- This piece closes the front end of a hollow block that stands on a workshop table under a sanding fixture.
- The block's end is 120 mm wide and 40 mm high, with walls 6 mm thick. Datum: the middle of its lower edge.
- Two M3 threads, 6 mm deep, lie in the side walls at 57 mm left and right, 13 mm up.
- A fixture plate lies on top of the block and overhangs this end by 3 mm. Nothing may stand out past the plate, except screw heads.
- Two table bolts sit 17 mm behind the opening. A fitter must be able to reach them with a spanner.
- It carries no working load, but meets wood dust and knocks from rental use.
- 500 a year.

Nothing loads this piece, so it is a flat plate of 5052 aluminium, cut by laser, drilled in a jig, tumbled and anodised. Tumbling takes off the sharp cut edges that hands would meet.

It closes the whole opening with a 120 × 39 mm outline. At 3 mm thick it fills the overhang exactly and finishes flush with the fixture plate.

The cover is 1 mm lower than the block. It must come off and go back between the table and the overhanging plate, which are 40 mm apart. At the block's full height, 40 − 40 would leave no gap: a cover cut slightly high would jam there or lift the block off the table. At 39 mm it has 0.5 mm free above and 0.5 mm below, and it still covers the 28 mm high opening.

Two 3.4 mm holes match the threads in the side walls, so two screws free the opening for a spanner. The price of screwing into the walls is a narrow edge: 60 − 57 − 1.7 leaves 1.3 mm of metal outside each hole. That is enough for a cover that only has to stay in place.

The lower edge has a notch, 56 mm wide and 5.5 mm high, with 5 mm corner radii. Its top lies 6 mm above the table.

CAD program (FreeCAD, mm):

```python
"""Block cover.

The origin is the middle of the back face, 20 mm above the brief's datum. +Y is up, and +Z points out of the block.
"""

import FreeCAD as App
import Part
from FreeCAD import Vector

BLOCK_W, BLOCK_H, BLOCK_WALL, BLOCK_COVER_T, BLOCK_COVER_Z = 120, 40, 6, 3, 13
BLOCK_COVER_GAP = 0.5  # above and below the cover, so that it passes between the table and the fixture plate
BLOCK_WINDOW_W, BLOCK_WINDOW_H, BLOCK_WINDOW_R = 56, 6, 5  # the cover's window is a notch over the table, from which its height counts
CLEARANCE = {2: 2.4, 2.5: 2.9, 3: 3.4, 4: 4.5, 5: 5.5, 6: 6.6, 8: 9, 10: 11}


def block_cover_places(z):
    return [Vector(side * (BLOCK_W - BLOCK_WALL) / 2, BLOCK_COVER_Z - BLOCK_H / 2, z) for side in (1, -1)]


cover_h = BLOCK_H - 2 * BLOCK_COVER_GAP
cover = Part.makeBox(BLOCK_W, cover_h, BLOCK_COVER_T, Vector(-BLOCK_W / 2, -cover_h / 2, 0))

window = Part.makeBox(
    BLOCK_WINDOW_W,
    2 * BLOCK_WINDOW_H,
    BLOCK_COVER_T + 2,
    Vector(-BLOCK_WINDOW_W / 2, -BLOCK_H / 2 - BLOCK_WINDOW_H, -1),
)
upright = [e for e in window.Edges if abs(e.Vertexes[0].Z - e.Vertexes[1].Z) > 1]
window = window.makeFillet(BLOCK_WINDOW_R, upright)

screws = [
    Part.makeCylinder(CLEARANCE[3] / 2, BLOCK_COVER_T + 2, place)
    for place in block_cover_places(-1)
]

result = cover.cut(window)
for screw in screws:
    result = result.cut(screw)

Part.show(result)
```
